Design the base plate of a low warehouse robot that carries 1000 kg. It ties the feet of all upright frame plates together and closes the underside; 500 a year.

Datum: robot centre at ground level, x left, y rearward. The uprights stand at 35 mm height, and nothing may hang below 30. They must find their own places on the plate:

- spines at x ±88
- post plates at x ±270
- lift lugs at x ±221 and ±253, y ±160
- cross ribs at y -339, -118 (10 thick) and 196; the other plates listed here are 8

Ten 12 mm posts also stand on it, and near its edge eight cover tabs and the isolator's plate, all 5 thick with 14 mm tongues.

These pass through it:

- drive wheels with their arms, from x ±295 outward and y ±81, and the arms' screw heads from x ±287; the wheels come off sideways
- castor wheels, sweeping 146 mm circles about (±115, -418) and (±238, 365); the rear pair shifts 2 mm in use
- a camera's view at the centre
- four M12 screws for the lift's bearing blocks, with 18 mm heads, put in from below at (±112, -271) and (±112, -159)

The covers' inner faces are at radius 529 and x ±411. Fitters handle the plate by its edges.

The gap between 30 and 35 mm fixes a 5 mm plate. I take S355, laser-cut, because the outline and some dozens of openings then come from one program with no tool.

The outline is a 524 mm radius cut by flats 812 apart, which stays 5 mm inside the covers. The listed uprights locate by tabs: 27 slots, 0.4 mm wider and longer than the tabs, and 12.2 mm holes for the posts. The tongues of the cover tabs stand in eight notches in the edge, and that of the isolator's plate in a slot of its own. The frame then sets itself out before welding.

The wheel openings start at x 284 and are open to the side, so a wheel slides straight out. The castor holes are 150 mm in front and 152 at the rear, where the wheels shift. The camera looks through an 80 mm hole, and the M12 screws go in through 22 mm holes.

Outline, openings and slots get a 0.5 mm chamfer on both faces, for the hand and as a lead-in for the tabs. Four 9 mm holes hold the plate down for that. Threads for the units on the floor are tapped after welding.

The model, in CadQuery:

```python
"""Floor. z = 0 is its underside, 30 above the ground."""

import math
import cadquery as cq

SIDES = (1, -1)  # left, right
CLEAR = {3: 3.4, 4: 4.5, 5: 5.5, 6: 6.6, 8: 9, 10: 11, 12: 13.5}  # ISO 273 clearance holes
EDGE_BREAK = 0.5  # on the cut edges, for the hand, and as a lead-in for the tabs


def polar(r, degrees):
    return r * math.cos(math.radians(degrees)), r * math.sin(math.radians(degrees))


def corners_of(width, height):
    return [(i * width / 2, j * height / 2) for i in SIDES for j in SIDES]


BOW_R, HALF_W, CORNER_R = 524, 406, 45
WALL = 3
BOND = 0.1
BLACK = WALL + BOND
FRONT_SCREW_TURNS, REAR_SCREW_TURNS = (17, -17), (158, -158, 135, -135)  # from the nose
BACKING_TURNS = (44, -44)  # tabs that back the shell when a stop button is struck
ISOLATOR_TURN = 153
SIDE_SCREW_Y = 178
FLOOR_T = 5
RIB_T = 8
TAB_L = 30
TAB_PLAY = 0.4
SPINE_X = 88
SPINE_TABS = (-250, -30, 140)
WALL_X = 270
WALL_TABS = (-290, -210)
FRONT_RIB, MID_RIB, REAR_RIB = (-339, WALL_X + RIB_T / 2, 106), (-118, WALL_X - RIB_T / 2, 95), (196, 263, 85)  # y, half length, top
RIB_TABS = (-225, 0, 225)
MID_T = 10
COVER_TAB, TONGUE_W = (26, 58, 5), 14  # width, height, thickness; the tongue stands in a notch in the floor
STAY_SCREWS = (18, 34)
COVER_POST = (218, 262)
POST_D = 12
RAIL_R = 450
RAIL_TURNS = (23, 53)
WHEEL_WINDOW = (284, 92)  # x from, half length; open to the side, where the wheel comes off
EYE_HOLE = 80  # for the floor camera
CHANNEL_X = 353
CHANNEL_POST_Y = 120
ROCKER_X = 301
BUFFER_YS = (-108, 298)
FRONT_CASTOR, REAR_CASTOR = (115, -418), (238, 365)
CASTOR_HOLES = (150, 152)
LINK_X = 237
LINK_Y = 160
LINK_T = 20
FLOAT = 2  # gap between a lift link and the lug on each side of it
CHEEK = LINK_T / 2 + FLOAT + RIB_T / 2  # from a link's middle to that of each plate beside it
CAM_Y = -215
BLOCK_X = 96
BLOCK_T = 32
BLOCK_SCREW_Y = 56
FIXTURE_HOLES = corners_of(410, 300)  # hold the floor down while its edges are broken
BATTERY_Y = 356
BAY_SCREWS = [(x, BATTERY_Y + y) for x, y in corners_of(200, 140)]
GATE_SCREW = (66, 483)
COMPUTER = (140, 130, 46)
SOUNDER = (90, 70, 36)
CONTACTOR = (70, 42, 58)
PRECHARGE = (70, 36, 28)
COVER_SOCKET = (70, 22, 36)
ISOLATOR_R = 510
ISOLATOR_T = 5
FLOOR_UNITS = {"computer": (COMPUTER, 0, 116), "sounder": (SOUNDER, -152, 98), "main contactor": (CONTACTOR, 364, 314), "precharge": (PRECHARGE, 370, 226),
               "front socket": (COVER_SOCKET, -330, -308), "rear socket": (COVER_SOCKET, -358, 226)}
EARTH_AT = (-165, 470)  # antistatic strap

POST_POINTS = [(s * COVER_POST[0], COVER_POST[1]) for s in SIDES]
RAIL_HOLES = [polar(RAIL_R, s * turn) for turn in RAIL_TURNS for s in SIDES]
RAIL_POSTS = [(s * RAIL_HOLES[2][1], k * RAIL_HOLES[2][0]) for k in (-1, 1) for s in SIDES]
FRONT_CASTORS = [(s * FRONT_CASTOR[0], FRONT_CASTOR[1]) for s in SIDES]
REAR_CASTORS = [(s * REAR_CASTOR[0], REAR_CASTOR[1]) for s in SIDES]
BLOCK_MID = BLOCK_X + BLOCK_T / 2
CHEEKS = [s * LINK_X + k * CHEEK for s in SIDES for k in SIDES]


def unit_screws(size, x, y):
    """Units on the floor lie along y."""
    return [(x, y + s * (size[0] / 2 - 5)) for s in SIDES]


FRONT_TAB_R, SHELL_TAB_R = (math.sqrt((r - WALL) ** 2 - (COVER_TAB[0] / 2) ** 2) for r in (BOW_R - BLACK, BOW_R))
COVER_TABS = [(turn, FRONT_TAB_R) for turn in FRONT_SCREW_TURNS] + [(turn, SHELL_TAB_R) for turn in REAR_SCREW_TURNS + BACKING_TURNS]
STAY_POINTS = [(s * (HALF_W - WALL - inset), k * SIDE_SCREW_Y) for s in SIDES for k in SIDES for inset in STAY_SCREWS]
CHANNEL_POINTS = [(s * CHANNEL_X, k * CHANNEL_POST_Y) for s in SIDES for k in SIDES]
GATE_POINTS = [(s * GATE_SCREW[0], GATE_SCREW[1]) for s in SIDES]

# For the tabs of plates that lie along y
PLATE_SLOTS = [(s * x, y) for s in SIDES for x, tabs in ((SPINE_X, SPINE_TABS), (WALL_X, WALL_TABS)) for y in tabs]
PLATE_SLOTS += [(x, s * LINK_Y) for x in CHEEKS for s in SIDES]


def tongue_slot(turn, r, length):
    """A slot for a tongue, so many degrees left of the nose, from radius r outwards."""
    return (
        cq.Workplane("XY")
        .box(length, TONGUE_W + TAB_PLAY, FLOOR_T, centered=(False, True, False))
        .translate((r, 0, 0))
        .rotate((0, 0, 0), (0, 0, 1), turn - 90)
    )


# The outline, the openings, and the slots and holes that tabs and posts stand in
bow_y = math.sqrt(BOW_R**2 - HALF_W**2)
floor = (
    cq.Workplane("XY")
    .moveTo(-HALF_W, -bow_y)
    .threePointArc((0, -BOW_R), (HALF_W, -bow_y))
    .lineTo(HALF_W, bow_y)
    .threePointArc((0, BOW_R), (-HALF_W, bow_y))
    .close()
    .extrude(FLOOR_T)
    .edges("|Z")
    .fillet(CORNER_R)
)

wheel_window = (
    cq.Workplane("XY")
    .box(2 * (HALF_W - WHEEL_WINDOW[0]), 2 * WHEEL_WINDOW[1], FLOOR_T, centered=(True, True, False))
    .edges("|Z")
    .fillet(30)
)
for s in SIDES:
    floor = floor.cut(wheel_window.translate((s * HALF_W, 0, 0)))

for d, points in (
    (EYE_HOLE, [(0, 0)]),
    (CASTOR_HOLES[0], FRONT_CASTORS),
    (CASTOR_HOLES[1], REAR_CASTORS),
    (22, [(s * BLOCK_MID, CAM_Y + k * BLOCK_SCREW_Y) for s in SIDES for k in SIDES]),
    (POST_D + TAB_PLAY / 2, POST_POINTS + CHANNEL_POINTS + RAIL_POSTS),
):
    floor = floor.pushPoints(points).circle(d / 2).cutBlind(FLOOR_T)

floor = floor.pushPoints(PLATE_SLOTS).rect(RIB_T + TAB_PLAY, TAB_L + TAB_PLAY).cutBlind(FLOOR_T)
for rib, t in ((FRONT_RIB, RIB_T), (MID_RIB, MID_T), (REAR_RIB, RIB_T)):
    floor = floor.pushPoints([(x, rib[0]) for x in RIB_TABS]).rect(TAB_L + TAB_PLAY, t + TAB_PLAY).cutBlind(FLOOR_T)

for turn, r in COVER_TABS:
    floor = floor.cut(tongue_slot(turn, r - COVER_TAB[2], 20))
floor = floor.cut(tongue_slot(ISOLATOR_TURN, ISOLATOR_R - ISOLATOR_T - TAB_PLAY / 2, ISOLATOR_T + TAB_PLAY))

floor = floor.faces("|Z").edges().chamfer(EDGE_BREAK)

for d, points in (
    (CLEAR[8], FIXTURE_HOLES),
    (6, [*GATE_POINTS, *((s * ROCKER_X, y) for s in SIDES for y in BUFFER_YS)]),
    (5, [*BAY_SCREWS, *STAY_POINTS, EARTH_AT]),
    (4, [p for unit in FLOOR_UNITS.values() for p in unit_screws(*unit)]),
):
    floor = floor.pushPoints(points).circle(d / 2).cutBlind(FLOOR_T)

result = floor
```
